- A coloured pad for each flat side of a robot's block-shaped fist. It gives the plain block some shape and closes the opening in its side.
- Datum: middle of the hand's side face.
- Side face: 66 mm deep and 90 mm high, with corner radii of 9 mm and a 1.5 mm radius round the edge.
- Opening in that face: 46 mm deep, 70 mm high, its middle 2 mm behind the datum.
- The hand hangs at the end of a 0.5 m arm that lifts it, so every gram counts.
- Guests touch it and may shake it. The stretched arm gives way at 22 N.
- One shape must serve both sides of both hands: 200 a year.

Weight at the end of the arm and a soft shape decide this part. It is a hollow PA12 cap, printed and painted. The hollow is open at the back, so loose powder falls out.

The outline is 60 x 80 mm, which keeps it on the flat of the hand's side, inside the rounded edge. A raised field, 42 x 62 mm, stands on it, and the whole is 13 mm high. Radii of 4 and 3 mm leave no sharp edge for a guest's hand.

Inside, the hollow follows the two steps. The rim is 4 mm wide, the lower step 3 mm thick and the middle 2.5 mm. The rim's inside measures 52 x 72 mm and clears the hand's opening even with its 2 mm offset, so it lands on solid material all round. It is bonded there, which needs no screws in view.

It is symmetrical both ways, so one piece fits all four places.

The model, in OpenSCAD:

```openscad
// Hand cover.

$fn = 96;

WALL = 2.5;
HAND_COVER = [60, 80, 13];
eps = 0.01;

deep = HAND_COVER[0];
high = HAND_COVER[1];
t = HAND_COVER[2];

module rectangle_rounded(x, y, r) {
    offset(r = r)
        square([x - 2 * r, y - 2 * r], center = true);
}

// Plate with corner radius r and its top edge rounded by f
module rounded_plate(x, y, r, h, f) {
    hull()
        for (sx = [-1, 1], sy = [-1, 1])
            translate([sx * (x / 2 - r), sy * (y / 2 - r), 0])
                rotate_extrude()
                    polygon(concat(
                        [[0, 0], [r, 0]],
                        [for (a = [0 : 360 / $fn : 90])
                            [r - f + f * cos(a), h - f + f * sin(a)]],
                        [[0, h]]
                    ));
}

module hand_cover() {
    difference() {
        union() {
            rounded_plate(deep, high, 12, t - 4, 4);
            translate([0, 0, t - 4 - eps])
                rounded_plate(deep - 18, high - 18, 10, 4 + eps, 3);
        }
        translate([0, 0, -eps])
            linear_extrude(height = t - 7 + eps)
                rectangle_rounded(deep - 8, high - 8, 8);
        translate([0, 0, -eps])
            linear_extrude(height = t - WALL + eps)
                rectangle_rounded(deep - 24, high - 24, 7);
    }
}

hand_cover();
```
